One of two crossing blades for hand snips; 200,000 a year, used in wet sap. Datum: pivot at the origin, blades meeting at z = 0, body on +z, edge on +x.

- Other blade: opens 26°. Its edge runs from (-4.8, 7) to (-0.5, 57); its tang stops yours at x = 0, y = -21. Its opening-stop groove is 4 mm wide, 1.2 deep, on a 7 mm radius, its centreline running from (-3.7, -5.9) through 21.9° toward -y.
- Bolt: 6.9 mm shank, flats 5 apart in y, ending at z = 2. It must not turn in you. A washer bears on your outer face, and a wave washer behind it presses the blades together with 50 to 60 N.
- Handle: 2.65 mm slot centred on z = 0; 3.2 mm rivet hole at (5.8, -21.3); 4.5 × 2.7 mm window at (21.6, -47), facing 17° rearward of +x. The floor round the window is 1.5 mm mild steel, staked onto your tenon.
- Spring: 5.2 mm bore, axis y = -36.5, seat x = 15.

Hand loads at y = -90: 100 N closing, 50 N opening.

The neck behind the pivot sets the material. It is about 7.5 mm wide and sees 8,000 N mm / 23.4 mm³, some 340 MPa, so I use 2.5 mm C45 strip, blanked, formed, hardened and ground.

The tang steps over by 1.25 mm to lie central in the handle's slot. It ends in a 4.5 mm tenon, 0.3 mm proud of the handle's floor. The hardened tenon can't be upset, so the floor's mild steel is staked tight onto it. A 4.6 mm peg measures 5.2 mm corner to corner, so it is tight in the spring.

The pivot hole is 7 mm with flats 5.1 mm apart, which keys the bolt.

For the stop, 26° less 21.9° leaves 4.1°, or 0.5 mm at 7 mm radius. A 3 mm stud fits that. Half sheared from the strip, it stands 1 mm high and clears the groove's floor by 0.2 mm. A square heel gives it room.

The bevel is 26°. The inner face is 0.15 mm hollow from just behind the pivot and returns to z = 0 at the point. The wave washer rocks the blades together across the hollow, so the edges touch where they cross.

The model, in FreeCAD:

```python
"""Lower blade."""

import math
import FreeCAD as App
import Part
from FreeCAD import Vector

STRIP = 2.5
EDGE_HEEL, EDGE_TIP, BEVEL = (4.8, 7), (0.5, 57), 26  # the bevel ends square at the heel
BOW = 0.15
BOW_Y = 35
LOWER_RIDE = -4.2
JOGGLE_Y, JOGGLE_ANGLE, JOGGLE_R = -10, 17.5, 1.5 * STRIP
TANG_RIVET = (5.8, -21.3)
RIVET_HOLE = 3.2
SPRING_Y = -36.5
SEAT_X, PEG_W, PEG_GRIP, PEG_L, PEG_TIP_W = 15, 4.6, 5.5, 9, 3  # the tang's peg is tight in the spring's close end coils
TENON_AT = App.Placement(Vector(21.6, -47, 0), App.Rotation(Vector(0, 0, 1), -17))
TENON_L, TENON_PROUD, TENON_ROOT, TANG_END_W = 4.5, 0.3, 2.3, 6
TENON = [tuple(TENON_AT.multVec(Vector(x, side * TENON_L / 2, 0)))[:2]
         for x, side in ((-TANG_END_W, -1), (TENON_PROUD, -1), (TENON_PROUD, 1), (-TENON_ROOT, 1))]
LOWER_HEEL = [(-7.4, -9.2, 3.4), (0.8, -9.5, 3)]  # square, to carry the stop
SPINE = [(-0.8, EDGE_TIP[1], 0.5), (-4.9, 24, 200)]
PEG = [(SEAT_X, PEG_W / 2, 0.5), (SEAT_X - PEG_GRIP, PEG_W / 2, 5), (SEAT_X - PEG_L, PEG_TIP_W / 2, 1.2)]
TANG = [(0.8, -15.5, 3), (0, -18.5, 3), (0, -25.7, 2.5), (11, -27.2, 2), (SEAT_X, -31, 2),
        *[(x, SPRING_Y + y, r) for x, y, r in PEG], *[(x, SPRING_Y - y, r) for x, y, r in PEG[::-1]], (*TENON[0], 1.5)]
EDGE_SIDE = [*[(*corner, 0.5) for corner in TENON[1:]], (22.5, -38.6, 6), (23.8, -32.5, 11), (12, -14.4, 10), (7.4, -8.3, 3),
             (5.9, EDGE_HEEL[1], 0.5), (*EDGE_HEEL, 0), (*EDGE_TIP, 0.5)]
STOP_R = 7
STOP_ANGLE = 32
STUD_D = 3
STUD_H = 1
STUD_AT = (-STOP_R * math.sin(math.radians(STOP_ANGLE)), -STOP_R * math.cos(math.radians(STOP_ANGLE)))
PIVOT_HOLE = 7
PIVOT_SLOT = 5.1


def rounded(corners):
    """A polygon of (x, y, corner radius)."""
    points = [Vector(x, y, 0) for x, y, radius in corners]
    bends = []
    for i, point in enumerate(points):
        radius = corners[i][2]
        back = (points[i - 1] - point).normalize()
        ahead = (points[(i + 1) % len(points)] - point).normalize()
        half = back.getAngle(ahead) / 2
        setback = radius / math.tan(half)
        middle = point + (back + ahead).normalize() * (radius / math.sin(half) - radius)
        bends.append((point + back * setback, middle, point + ahead * setback, radius))

    edges = []
    for i, (start, middle, end, radius) in enumerate(bends):
        edges.append(Part.LineSegment(bends[i - 1][2], start).toShape())
        if radius:
            edges.append(Part.Arc(start, middle, end).toShape())
    return Part.Face(Part.Wire(edges))


def joggle():
    """The strip's middle line (y, z), which steps down until the tang is central."""
    high = STRIP / 2
    y = JOGGLE_Y - (JOGGLE_R + high) * math.tan(math.radians(JOGGLE_ANGLE / 2))
    return [(EDGE_TIP[1] + 1, high), (y, high), (y - high / math.tan(math.radians(JOGGLE_ANGLE)), 0), (TENON[1][1] - 1, 0)]


def blade(heel, ride):
    # the joggled strip, less the hollow of its inner face
    high = STRIP / 2
    mitre = high * math.tan(math.radians(JOGGLE_ANGLE / 2))
    outer, inner = JOGGLE_R + STRIP, JOGGLE_R
    top = [(y - mitre, z + high, r) for (y, z), r in zip(joggle(), (0, outer, inner, 0))]
    bottom = [(y + mitre, z - high, r) for (y, z), r in zip(joggle(), (0, inner, outer, 0))]
    strip = rounded(top + bottom[::-1]).extrude(Vector(0, 0, 60))
    strip.Placement = App.Placement(Vector(-30, 0, 0), App.Rotation(Vector(1, 1, 1), 120))  # x, y, z to y, z, x
    profile = [(ride, 0), (EDGE_TIP[1], 0), (BOW_Y, BOW), (ride, BOW), (ride, 0)]
    hollow = Part.Face(Part.makePolygon([Vector(-30, y, z) for y, z in profile])).extrude(Vector(60, 0, 0))

    # the blank
    plan = rounded(SPINE + heel + TANG + EDGE_SIDE).extrude(Vector(0, 0, 4 * STRIP))
    plan.translate(Vector(0, 0, -2 * STRIP))
    rivet_hole = Part.makeCylinder(RIVET_HOLE / 2, 4 * STRIP, Vector(*TANG_RIVET, -2 * STRIP))

    # the bevel
    origin = Vector(*EDGE_HEEL, 0)
    along = Vector(*EDGE_TIP, 0) - origin
    across = Vector(-along.y, along.x, 0).normalize()
    profile = [(0, 0), (STRIP / math.tan(math.radians(BEVEL)), STRIP), (-1, STRIP), (-1, 0), (0, 0)]
    bevel = Part.Face(Part.makePolygon([origin + across * x + Vector(0, 0, z) for x, z in profile]))
    bevel = bevel.extrude(along * ((along.Length + 2) / along.Length))
    return strip.cut(hollow).common(plan).cut(rivet_hole).cut(bevel)


def keyed_hole():
    slot = Part.makeBox(2 * PIVOT_HOLE, PIVOT_SLOT, STRIP, Vector(-PIVOT_HOLE, -PIVOT_SLOT / 2, 0))
    return Part.makeCylinder(PIVOT_HOLE / 2, STRIP).common(slot)


stud = Part.makeCylinder(STUD_D / 2, STUD_H, Vector(*STUD_AT, -STUD_H))
dent = stud.translated(Vector(0, 0, STRIP))

result = blade(LOWER_HEEL, LOWER_RIDE).cut(keyed_hole()).fuse(stud).cut(dent).removeSplitter()
Part.show(result)
```
